Two of these hold one end of an elastic closing strap to the nylon shell of a hand prosthesis, so we need 300 a year. The strap is soft rubber, 2 mm thick, with 4 mm holes.

Datum is the strap's seat on the shell. Flush with it sits a brass M3 insert, 4 mm long and 4 mm across. The two screws stand 8.5 mm apart, and the strap pulls sideways on each with about 10 N. It must not be squeezed when the screw is tight, nor slip off over the top. The screw should come out with an ordinary flat screwdriver so that a clinic can change the strap. It lies on the outside near the palm, where it is sweated on and brushed by clothing.

If the head tightened on soft rubber, the screw would never be truly tight and the strap would be crushed. So the screw gets a shoulder: 4 mm in diameter and 2.2 mm high, it bottoms on the brass insert and leaves the 2 mm strap 0.2 mm free.

The head is 7 mm across, covering 1.5 mm of rubber all round the hole. It is 1.8 mm thick with a 0.8 mm chamfer, so clothing does not catch, and has a slot 1 mm wide and 1 mm deep. The M3 thread reaches 4 mm down, the insert's length. Its first millimetre is relieved to 2.3 mm so that the shoulder can seat squarely. The strap's 10 N, 1 mm above the seat and so 2 mm above the first thread, bends that neck with only about 17 MPa. It is turned from 316L stainless. 303 turns more easily, but the sulphur in it lets sweat pit the screw. 316L is tougher to cut and wants sharp tools and a slower speed, which matters little at 300 a year.

CAD program (OpenSCAD, mm):

```openscad
// Band screw, of 316L stainless steel against sweat. Its shoulder, on z = 0, tightens on the insert; its head holds the band.

$fn = 96;

lead_in = 0.3;

// for a flat screwdriver
driver_slot_w = 1;
driver_slot_deep = 1;

// M3 band screw
stud_d = 4;
stud_l = 2.2;
stud_head_d = 7;
stud_head_t = 1.8;
stud_thread_l = 4;
relief_d = 2.3;
relief_l = 1;

top = stud_l + stud_head_t;

difference() {
    rotate_extrude()
        polygon([
            [0, -stud_thread_l],
            [1.5 - lead_in, -stud_thread_l],
            [1.5, lead_in - stud_thread_l],
            [1.5, -relief_l],
            [relief_d / 2, -relief_l],
            [relief_d / 2, 0],
            [stud_d / 2, 0],
            [stud_d / 2, stud_l],
            [stud_head_d / 2, stud_l],
            [stud_head_d / 2, top - 0.8],
            [stud_head_d / 2 - 0.8, top],
            [0, top]
        ]);
    translate([0, 0, top])
        cube([2 * stud_head_d, driver_slot_w, 2 * driver_slot_deep], center = true);
}
```
